- Closes the drive end of an outdoor vehicle's hull and carries its switches and ventilation. It comes off for service.
- Datum: x from the hull's centre line, z from the ground.
- It covers the hull's edge: x ±355, z 94 to 388, lower corners of radius 7.
- M6 nuts behind it at x −333, 0 and 333, at z 118 and 371. They stand 5 mm proud of a welded frame that is open over x ±314, z 135 to 350.
- A foam gasket, 10 mm wide and 7 mm thick, runs round that opening and is squeezed to 5 mm.
- Snap-in fan, 177 mm square body, at (0, 243). Two snap-in outlets, 125 mm square, at (±245, 276).
- Isolator, 48 mm body, at (−136, 310), with M5 screws on a 46 mm square.
- 22 mm devices (22.5 mm holes) at (−136, 250), (−136, 205) and (−136, 162).
- M8 antenna at (136, 215), and its receiver, 52 × 32 mm, stuck on at (136, 300).
- Diode module with M5 screws at (−220, 165) and (−170, 165).
- Load: the devices' weight, about 1.7 kg. 150 a year.

This is a flat cover with twenty openings of seven sizes, three of them square. A laser cuts them all in one pass without punches. The hull's edge backs the sheet at the sides and the bottom, but only the six screws hold it against the soft foam gasket, which pushes it outward with about 0.25 N/mm. Between screws 333 mm apart the sheet bows out by about 1 mm along the top, and by less along the bottom, where more of it is left between the openings and the edge. At the top the foam is then squeezed only to about 6 mm, which misses the brief's 5 mm and may let water in.

The panel must get four more M6 screws, at x ±166 and z 118 and 371, and the frame four more nuts. That halves the span and cuts the bow to about 0.1 mm, so no fold is needed.

I choose 2 mm stainless 304. Every opening leaves a cut edge that is hard to coat well, and plugs and knobs will chip the paint round them.

The square openings are 0.3 mm larger than the bodies that snap into them. The M6 screws get 7 mm holes, since the nuts sit in a welded frame that won't be exact. The isolator's hole is 49 mm for its 48 mm body, and the M5 screws have 5.5 mm holes.

At least 20 mm of sheet remains between the square openings and the holes beside them, enough to keep the strip with the isolator stiff when its knob is turned.

The part in build123d (millimetres):

```python
"""Drive end panel, seen from inside the hull: x to the right, y up from the ground (the brief's z), outer face at z = 0."""

from build123d import *

SIDES = (1, -1)  # right, left
hull_top = 388
hull_w = 710
hull_z = 94
panel_t = 2
hull_t = 3
hull_r = 4
hull_h = hull_top - hull_z
panel_screws = [(x, z) for z in (118, 371) for x in (-333, 0, 333)]
device_hole = 22.5  # IEC 60947-5-1 mounting hole for 22 mm devices
fan_at, fan_size, outlet_ats, outlet_size = (0, 243), (204, 177, 30), [(s * 245, 276) for s in SIDES], (150, 125, 16)  # flange, cut-out, depth
strip_x = 136
isolator_at, socket_at, diode_at = (-strip_x, 310), (-strip_x, 250), (-195, 165)
fuse_ats = {"control": (-strip_x, 205), "charge": (-strip_x, 162)}
antenna_at = (strip_x, 215)
isolator_d = 48
isolator_pitch = 46
isolator_holes = [(a * isolator_pitch / 2, b * isolator_pitch / 2) for a in SIDES for b in SIDES]
diode = ((36, 26, 30), [(-25, 0), (25, 0)], [(-10, 0, 4), (10, 0, 4)])  # case, fixing holes, terminals
isolator_screws, diode_screws = [[(x + a, z + b) for a, b in holes] for (x, z), holes in ((isolator_at, isolator_holes), (diode_at, diode[1]))]
device_screws = isolator_screws + diode_screws
laser_play = 0.3


def panel_blank():
    with BuildSketch() as blank:
        with Locations((0, hull_z + hull_h / 2)):
            Rectangle(hull_w, hull_h)
        fillet(blank.vertices().group_by(Axis.Y)[0], hull_r + hull_t)
        with Locations(*panel_screws):
            Circle(7 / 2, mode=Mode.SUBTRACT)
    return blank.sketch


blank = panel_blank()
with BuildPart() as part:
    with BuildSketch():
        add(blank)
        for places, d in (([socket_at, *fuse_ats.values()], device_hole), ([antenna_at], 8.3), ([isolator_at], isolator_d + 1), (device_screws, 5.5)):
            with Locations(*places):
                Circle(d / 2, mode=Mode.SUBTRACT)
        for places, (_, cut_out, _) in (([fan_at], fan_size), (outlet_ats, outlet_size)):
            with Locations(*places):
                Rectangle(cut_out + laser_play, cut_out + laser_play, mode=Mode.SUBTRACT)
    extrude(amount=panel_t)

result = part.part
```
